This is the top cover of a radio-controlled slope mower; it keeps rain, grass and fingers off a belt and a chain. Heights are above ground, positions from the machine's centre. Four pivots stand at 350, 350. Round each, a pulley of radius 78 reaches 490 high at its rim, its centre screw 513, and a leg sweeps radius 130 up to 406. Corner guards reach radius 97 round the pivots, 411 to 437 high. Frame sides lie 280 out. Four rubber mounts with M6 threads end at 539, on the diagonals at radius 335. An air intake with a flat 288 mm rim and four M5 screws at radius 135 sits in the middle. A 434 MHz aerial stands at -88, 236, up to 549; deck hoods rise to 328. The machine may be 600 high. Sun and knocks; 150 a year.

The aerial beneath rules out metal, and 150 a year rules out an injection tool this wide. I vacuum-form the cover from ASA, which stands the sun, with a 3 mm wall, 4 degrees of draft and 18 mm shoulders.

In plan it follows the belt: four arms with tips of radius 92 round the pivots, inside the corner guards, and hollow sides 297 from the centre, just outside the frame. The top is flat at 542 for mounts and intake, and falls along the arms; over the pivot screws about 5 mm stays free.

The aerial would touch that flat top. Between the arms it swells towards 590, which leaves about 4 mm round the aerial's tip.

A skirt under each side hides belt and chain down to 365, clear of the hoods. Four arches are routed out where legs and guards pass. The ledge in each skirt stiffens its long edge. A 240 mm opening feeds the intake.

The part in CadQuery (millimetres):

```python
"""Cover. A four-armed shell, with a skirt under each hollow side."""

import math
import cadquery as cq

HALF = 350  # the pivots stand on a square of 700
CORNER_R = HALF * math.sqrt(2)
TIP_R, ARM_EDGE_Z, TIP_Z = 92, 438, 513  # the four arms
PLATEAU_Z, ARM_FALL = 542, (355, 570)  # the arms fall between these radii
HUMP_Z, HUMP_FLANK, HUMP_BACK = 590, (62, 165), (160, 240)  # rise from the diagonals, and from the middle
SKIRT_Z, LEDGE, LEDGE_Z = 365, 6, (410, 432)
COVER_REACH, COVER_STEP = 460, 20  # the sections of its top
ARCH_AT, ARCH_R = 700, (351, 323)  # cut-outs over the legs: centre on the diagonal, radius below and above
COVER_DRAFT, SHOULDER_R = 4, 18
COVER_T = 3.0  # wall as formed
INTAKE_D = 240
INTAKE_BOLT_R = 135
POST_R = 335


def sin(degrees):
    return math.sin(math.radians(degrees))


def cos(degrees):
    return math.cos(math.radians(degrees))


def tan(degrees):
    return math.tan(math.radians(degrees))


def polar(r, degrees):
    return r * cos(degrees), r * sin(degrees)


CLEAR = {3: 3.4, 4: 4.5, 5: 5.5, 6: 6.6, 8: 9, 10: 11}


def holes(points, d, z):
    """Through holes in a plate."""
    return cq.Workplane("XY", origin=(0, 0, z - 15)).pushPoints(points).circle(d / 2).extrude(30)


def ease(value, start, end):
    """Runs smoothly from 0 at start to 1 at end."""
    t = min(max((value - start) / (end - start), 0), 1)
    return t * t * (3 - 2 * t)


def cover_height(x, y):
    """The cover's top: a plateau that falls along the four arms, and a hump between each two."""
    r, flanks = math.hypot(x, y), math.prod(ease(abs(x + side * y) / math.sqrt(2), *HUMP_FLANK) for side in (-1, 1))
    return PLATEAU_Z - (PLATEAU_Z - TIP_Z) * ease(r, *ARM_FALL) + (HUMP_Z - PLATEAU_Z) * flanks * ease(r, *HUMP_BACK)


def cover_top(wall):
    """That top as a face, lofted through sections across the machine and set in by wall."""
    def under(x, y):
        return cq.Vector(x, y, cover_height(x, y) - wall * math.hypot(1, *(cover_height(x + u, y + v) - cover_height(x - u, y - v) for u, v in ((0.5, 0), (0, 0.5)))))

    stations = range(-COVER_REACH, COVER_REACH + 1, COVER_STEP)
    sections = [
        cq.Wire.assembleEdges([cq.Edge.makeSpline([under(x, y) for y in stations], parameters=list(stations))])
        for x in stations
    ]
    return cq.Workplane(obj=cq.Solid.makeLoft(sections)).faces("%BSPLINE").val()


def cover_outline(tip):
    """Seen from above: a round tip over each pivot, and a hollow side between each two."""
    def on_tip(corner, degrees):
        (x, y), (u, v) = polar(CORNER_R, corner), polar(tip, degrees)
        return x + u, y + v

    outline = cq.Workplane("XY", origin=(0, 0, ARM_EDGE_Z)).moveTo(*on_tip(-45, 45))
    for a in range(0, 360, 90):
        outline = outline.threePointArc(polar(2 * HALF - CORNER_R + tip, a), on_tip(a + 45, a - 45))
        outline = outline.threePointArc(polar(CORNER_R + tip, a + 45), on_tip(a + 45, a + 135))
    return outline.close()


def cover_body(wall=0.0):
    """The cover above its skirts as a solid, or with a wall the room inside it."""
    return (
        cover_outline(TIP_R - wall / cos(COVER_DRAFT))
        .extrude(HUMP_Z + 20 - ARM_EDGE_Z, taper=COVER_DRAFT)
        .split(cover_top(wall))
        .solids("<Z")
        .faces("%BSPLINE")
        .edges()
        .fillet(SHOULDER_R - wall)
    )


def skirt_lines():
    """Its outside and inside, from the arms' edge down over the ledge, about the centre of a hollow side."""
    (low, high), lean = LEDGE_Z, tan(COVER_DRAFT)
    lines = []
    for wall in (0, COVER_T):
        def at(z, out, drop=0):
            return CORNER_R - TIP_R + (z - drop - ARM_EDGE_Z) * lean - out + wall / cos(COVER_DRAFT), z - drop
        drop = wall * tan(math.degrees(math.atan2(LEDGE, high - low)) / 2)
        lines.append([at(ARM_EDGE_Z, 0), at(high, 0, drop), at(low, LEDGE, drop), at(SKIRT_Z, LEDGE)])
    return lines


outer_line, inner_line = skirt_lines()
skirt = (
    cq.Workplane("XZ")
    .polyline(outer_line + inner_line[::-1])
    .close()
    .revolve(80, (0, 0, 0), (0, 1, 0))
    .rotate((0, 0, 0), (0, 0, 1), 140)
    .translate((2 * HALF, 0, 0))
)
for a in (-45, 45):
    skirt = skirt.cut(cq.Workplane(obj=cq.Solid.makeCone(*ARCH_R, ARM_EDGE_Z - SKIRT_Z + 2, cq.Vector(*polar(ARCH_AT, a), SKIRT_Z - 1))))

body, room = cover_body(), cover_body(COVER_T)
rim = cq.Face.makeFromWires(body.faces("<Z").val().outerWire(), [room.faces("<Z").val().outerWire()])
shell = cq.Shell.makeShell([*body.faces("not <Z").vals(), *room.faces("not <Z").vals(), rim])
cover = cq.Workplane(obj=cq.Solid.makeSolid(shell))
for a in range(0, 360, 90):
    cover = cover.union(skirt.rotate((0, 0, 0), (0, 0, 1), a))
cover = cover.cut(holes([(0, 0)], INTAKE_D, PLATEAU_Z))
for r, d in ((INTAKE_BOLT_R, CLEAR[5]), (POST_R, CLEAR[6])):
    cover = cover.cut(holes([polar(r, a) for a in range(45, 360, 90)], d, PLATEAU_Z))

result = cover
```
